A twin thyristor module switches the mains to a welding transformer. Its two thyristors must be joined head to tail, and this part makes that joint on top of the module.
- Three M6 terminals stand in a row, 23 mm apart, all at one level. Join the middle one to one end terminal.
- The terminal at the other end is at mains voltage against this part: stay at least 12 mm from its axis.
- Current: 105 A for half of the time, which heats like 74 A continuously.
- A cable lug is bolted on top of the part at the middle terminal.
- The module is 34 mm wide, and nothing may stand out over its sides.

60 a year.

Both terminals are level, so a flat strip does it, with no bend. Copper ETP carries the current with little heat and gives the cable lug a good contact.

The strip is 39 x 16 x 3 mm, with two 6.6 mm holes 23 mm apart. It is weakest beside a hole: (16 - 6.6) x 3 = 28 mm², so 74 A is 2.6 A/mm², which is mild for a short piece bolted down at both ends.

It reaches only 8 mm past each hole. That leaves 15 mm to the axis of the third terminal, and the 16 mm width stays well inside the module. Corners have a 4 mm radius, so no sharp point faces the live terminal. It is laser-cut from sheet, holes and all, and used bare.

The part in FreeCAD (millimetres):

```python
"""Thyristor link."""

import FreeCAD as App
import Part
from FreeCAD import Vector

CLEARANCE = {3: 3.4, 4: 4.5, 5: 5.5, 6: 6.6, 8: 9, 10: 11, 12: 13.5}
THYRISTOR_POLES = (23, 0, -23)
THYRISTOR_LINK = 3

low, high = THYRISTOR_POLES[2] - 8, THYRISTOR_POLES[1] + 8
link = Part.makeBox(high - low, 16, THYRISTOR_LINK, Vector(low, -8, 0))
corners = [e for e in link.Edges if e.BoundBox.ZLength > THYRISTOR_LINK / 2]
link = link.makeFillet(4, corners)

# Clearance holes
for u in THYRISTOR_POLES[1:]:
    link = link.cut(Part.makeCylinder(CLEARANCE[6] / 2, THYRISTOR_LINK, Vector(u, 0, 0)))

result = link
Part.show(result)
```
